Each side wall of a flat-packed dog kennel needs an upright at its front end, by which the owner bolts the wall to the front post. Datum: floor level, the post's rear face and the inner face of the 12 mm side boards. Sizes in mm.

- Two M6 x 60 bolts come through the 30 thick post, 50 and 330 above the floor, 11 in from the boards. A washer (1.6 thick, 12 across) and a nut (5.2) go on behind the upright.
- The side boards are fixed to its outer face, their ends flush with its front.
- A sill 22 high, flush with the floor, butts against its rear. The sill is bored for an 8 x 35 dowel, 19 deep, 11 below the floor and 11 in from the boards.
- The roof's underside is 432.8 up at the post and falls 8° rearward.
- The loose floor begins 24 in from the boards.
- The wall may be pulled off the post with 190 N.
- Outdoors. 20,000 a year.

The bolts limit the thickness: 60 less post, washer and nut leaves 23.2. I use 22 square pine, which takes the nut fully, clears the floor by 2 and centres the bolts.

The side boards can be nailed on with 30 mm brads. They pass 12 of board and hold in 18 of batten, without coming through.

The foot ends level with the sill's underside, 22 below the floor. The top is sawn to the 8° slope so that the roof lies flat on it. Both bolt holes are 6.6, for easy fitting at home. The dowel hole is 8 and runs right through, so its depth needs no setting.

If the wall is pulled with 190 N, the two washers share it. Each bears on 79 mm², so the wood sees 190 / 158 = 1.2 MPa across the grain, against about 2. The long edges are rounded to 1.5.

The model, in CadQuery:

```python
"""Front batten.

Heights run from the ground: the floor is at z = 110. x and y run from the
batten's middle, with the post's rear face at y = -11.
"""

from math import radians, tan
import cadquery as cq

FRONT = -1
REAR = 1
DEPTH = 490
HEIGHT = 547
SLOPE = 8
POST_D = 30
ARRIS = 1.5
SILL_Z = 110
DOWEL_D = 8
BATTEN = 22
BOLT_Z = {FRONT: (160, 440), REAR: (160, 410)}
BOLT_HOLE = 6.6
SIDE_L = DEPTH - 2 * POST_D
BATTEN_Y = (SIDE_L - BATTEN) / 2
SIDE_SILL_Z = SILL_Z - BATTEN / 2


def wall_top(y):
    """Height of the sloping plane on which the shut roof lies."""
    return HEIGHT - y * tan(radians(SLOPE))


end = FRONT
y = DEPTH / 2 + end * BATTEN_Y

batten = (
    cq.Workplane("YZ")
    .polyline([
        (-BATTEN / 2, SILL_Z - BATTEN),
        (BATTEN / 2, SILL_Z - BATTEN),
        (BATTEN / 2, wall_top(y + BATTEN / 2)),
        (-BATTEN / 2, wall_top(y - BATTEN / 2)),
    ])
    .close()
    .extrude(BATTEN / 2, both=True)
    .edges("|Z")
    .fillet(ARRIS)
)

front_face = cq.Workplane("XZ", origin=(0, -BATTEN / 2, 0))
batten = (
    batten.copyWorkplane(front_face)
    .pushPoints([(0, z) for z in BOLT_Z[end]])
    .hole(BOLT_HOLE)
    .copyWorkplane(front_face)
    .pushPoints([(0, SIDE_SILL_Z)])
    .hole(DOWEL_D)
)

result = batten
```
